Nine M10 screws clamp a robot's aluminium upper arm to its shoulder reducer. Their heads would sink into the aluminium over the years and the joint would lose its grip. Design what goes between.

- Screws: equally spaced on a 110 mm circle, heads 16 mm across, preload about 50 kN each.
- Seat: a flat machined face 132 mm across, at the bottom of a round port in the arm.
- Keep the middle 80 mm free for an earth terminal and its wire.
- It is fitted through the port, before the screws.
- Indoors, in a closed cavity.
- One per robot, 400 robots a year.

Under a 16 mm head with an 11 mm hole there are only 106 mm² of contact, so 50 kN presses with about 470 MPa. Cast aluminium creeps under that; structural steel doesn't.

One ring for all nine screws beats nine thick washers: it can't be left out at one screw, and it drops into the port in one go. At 131 mm outside and 89 mm inside it uses nearly the whole seat and keeps the middle clear. Through 5 mm of steel the load spreads at about 45°, to a circle of 26 mm under each head. Within the ring's 21 mm width and less the hole, that is about 380 mm², or 130 MPa on the aluminium.

It is a flat part with round holes, so I cut it by laser from S355, tumble off the burrs that would spoil the seat, and zinc-plate it.

The part in build123d (millimetres):

```python
"""J2 load ring."""

import math
from collections import namedtuple
from build123d import *

LEAD_IN = 0.6
PITCH = {3: 0.5, 4: 0.7, 5: 0.8, 6: 1, 8: 1.25, 10: 1.5, 12: 1.75, 25: 1.5, 32: 1.5}
CLEAR = {3: 3.4, 4: 4.5, 5: 5.5, 6: 6.6, 8: 9, 10: 11}
GROOVE_DEPTH = 1.6
GROOVE_WIDTH = 2.7
Reducer = namedtuple("Reducer", "od flange circle count screw pilot pilot_l out_d out_z out_circle out_count out_screw bore")
RV2 = Reducer(183, 20, 168, 12, 8, 152, 23, 140, 42, 110, 9, 10, 36)
RV3 = Reducer(133, 14, 123, 12, 5, 113, 20, 100, 32, 76, 8, 8, 32)
WAVE25 = Reducer(107, 16, 96, 10, 5, 67, 4, 74, 35, 54, 8, 6, 29)
WAVE17 = Reducer(79, 12, 71, 8, 4, 48, 3, 48, 37, 27, 6, 5, 0)
LOAD_RING = {RV2: (131, 89, 5), RV3: (93, 58, 4), WAVE17: (37, 17, 2)}  # steel under the output screws' heads, on aluminium: outside, bore, thickness


def polar(r, angle):
    return r * math.cos(math.radians(angle)), r * math.sin(math.radians(angle))


def circle(d, count, start=None):
    """Points of a bolt circle; without a start they straddle the x axis."""
    return [polar(d / 2, (180 / count if start is None else start) + 360 * k / count) for k in range(count)]


def turned(profile, plane=Plane.XY):
    """A solid of revolution about the plane's normal, from (radius, height) points."""
    with BuildPart() as body:
        with BuildSketch(Plane.XZ):
            Polygon(*profile, align=None)
        revolve(axis=Axis.Z)
    return plane.location * body.part


def cone(d0, d1, start, end, plane=Plane.XY, at=(0, 0)):
    return plane.location * Solid.make_cone(d0 / 2, d1 / 2, end - start, Plane((*at, start)))


def prism(outline, start, end, plane=Plane.XY):
    return plane.location * Solid.extrude(Pos(0, 0, start) * outline, (0, 0, end - start))


Bore = namedtuple("Bore", "d floor top rim cored fit at", defaults=(0, None, False, False, (0, 0)))
Chamfer = namedtuple("Chamfer", "d top at", defaults=(0, (0, 0)))  # on a bore that is cut from the other side
Groove = namedtuple("Groove", "d top at")  # for an O-ring of that bore
Pocket = namedtuple("Pocket", "outline floor top rim cored", defaults=(0, None, False))
Drilled = namedtuple("Drilled", "d depth spots top kind", defaults=(0, "drill"))  # kind: drill, flat, ream, or blind (in a jig, with a 118 degree point)
Tapped = namedtuple("Tapped", "d depth spots top", defaults=(0,))


def drill_profile(d, depth, flat=False, point=140):
    return [(d / 2, -depth), (0, -depth - (0 if flat else d / 2 / math.tan(math.radians(point / 2))))]


def ring_groove(bore, z):
    return turned([(bore / 2, z - GROOVE_DEPTH), (bore / 2 + GROOVE_WIDTH, z - GROOVE_DEPTH), (bore / 2 + GROOVE_WIDTH, z), (bore / 2, z)])


def cutters(feature):
    """The metal that a feature takes away."""
    match feature:
        case Bore(d, floor, top, _, _, fit, at):
            mouth = [(d / 2, top - LEAD_IN), (d / 2 + LEAD_IN, top)] if fit else [(d / 2, top)]
            return [Pos(*at) * turned([(0, floor), (d / 2, floor), *mouth, (0, top)])]
        case Chamfer(d, top, at):
            return [cone(d - 2, d + 2 * LEAD_IN, top - LEAD_IN - 1, top, at=at)]
        case Groove(d, top, at):
            return [Pos(*at) * ring_groove(d, top)]
        case Pocket(outline, floor, top):
            return [prism(outline, floor, top)]
        case Drilled(d, depth, spots, top, kind):
            hole = turned([(0, 1), (d / 2, 1), *drill_profile(d, depth, kind == "flat", 118 if kind == "blind" else 140)])
        case Tapped(d, depth, spots, top):
            core = d - PITCH[d]
            hole = turned([(0, 1), (d / 2, 1), (d / 2, -depth), (core / 2, -depth), *drill_profile(core, depth + 2 * PITCH[d], d > 20)])
    return [Pos(x, y, top) * hole for x, y in spots]


def machine(sides):
    """Cuts the features into the part that is being built."""
    for _, plane, features in sides:
        add([plane.location * cutter for feature in features for cutter in cutters(feature)], mode=Mode.SUBTRACT, clean=False)


def plate(outline, thickness, sides=()):
    with BuildPart() as piece:
        extrude(outline, thickness, (0, 0, 1))
        machine(sides)
    return piece.part


def ring_outline(outside, inside, hole=None, spots=()):
    with BuildSketch() as outline:
        Circle(outside / 2)
        Circle(inside / 2, mode=Mode.SUBTRACT)
        if hole:
            with Locations(spots):
                Circle(hole / 2, mode=Mode.SUBTRACT)
    return outline.face()


def output_spots(unit):
    return circle(unit.out_circle, unit.out_count, None if unit is WAVE25 else 0)


unit = RV2

outside, bore, thickness = LOAD_RING[unit]

result = plate(ring_outline(outside, bore, CLEAR[unit.out_screw], output_spots(unit)), thickness)
```
